A small plastic control box sits beside a ride's right armrest and has to be closed underneath and carried by the armrest.

Datum: the centre of the box's open underside, x towards the armrest, y along it. The box is 70 × 160 mm with corners of 7 mm radius. It has four bosses for 3.5 mm tapping screws at x = ±28, y = ±73. The armrest runs from x = 37 to x = 93, and its underside is level with the box's. Its long edges are rounded by 15 mm, so the underside is flat only from x = 52 to x = 78. It has two M6 threads at x = 65, y = ±55. Nothing may show past the armrest's far edge.

The stop button is on top of the box, over x = 0, y = -48. A rider who hits it, or leans on it when getting up, may press with 500 N. Six a year, used indoors.

One flat plate can be both the lid and the bracket, since box and armrest end at the same level. It measures 120 × 160, from the box's outer side at x = -35 to x = 85, 8 mm short of the armrest's far edge. Its 7 mm corners follow the box.

A press of 500 N at the box's centre bends the plate about the M6 screws: 500 × 0.065 = 32.5 N m. Between the two holes and beside them 147 mm of width is left. At 4.76 mm thick that gives 554 mm³ and 59 MPa. The button sits near one end, but even half the width would see only 117 MPa, against 193 for 5052-H32.

Four 3.8 mm holes take the tapping screws and two of 6.6 mm the M6. Laser-cut aluminium needs no bend, and is painted black.

The part in build123d (millimetres):

```python
"""Hand box plate. z = 0 is its lower face; the box's underside, the brief's datum, lies on its upper face at z = 4.76."""

from build123d import *

T5 = 4.76
CLEAR = {3: 3.4, 4: 4.5, 5: 5.5, 6: 6.6, 8: 9, 10: 11}  # clearance holes
ARM_X = 265
ARM_Z = 1455
ARMREST = (56, 44)
HAND_BOX = (70, 160, 62)
HAND_BOX_SCREWS = (56, 146)
HAND_AT = Vector(-ARM_X - ARMREST[0] / 2 - HAND_BOX[0] / 2 - 2, 320, ARM_Z - ARMREST[1] / 2)
HAND_PLATE_W, HAND_BOLTS = 120, [(-ARM_X, HAND_AT.Y + y) for y in (55, -55)]
Z = Vector(0, 0, 1)


def corners(w, h):
    return [(sx * w / 2, sy * h / 2) for sx in (1, -1) for sy in (1, -1)]


def plate(outline, t, corner, *holes):
    """A flat piece on z = 0 with rounded corners; each set of holes is (diameter, centres)."""
    with BuildPart() as flat:
        with BuildSketch() as sketch:
            Polygon(*outline, align=None)
            fillet(sketch.vertices(), corner)
            for d, centres in holes:
                with Locations(*centres):
                    Circle(d / 2, mode=Mode.SUBTRACT)
        extrude(amount=t, dir=Z)
    return flat.part


def oblong(w, h, x=0, y=0):
    return [(x - w / 2, y - h / 2), (x + w / 2, y - h / 2), (x + w / 2, y + h / 2), (x - w / 2, y + h / 2)]


outline = oblong(HAND_PLATE_W, HAND_BOX[1], (HAND_PLATE_W - HAND_BOX[0]) / 2)

result = plate(outline, T5, 7, (3.8, corners(*HAND_BOX_SCREWS)), (CLEAR[6], [(x - HAND_AT.X, y - HAND_AT.Y) for x, y in HAND_BOLTS]))
```
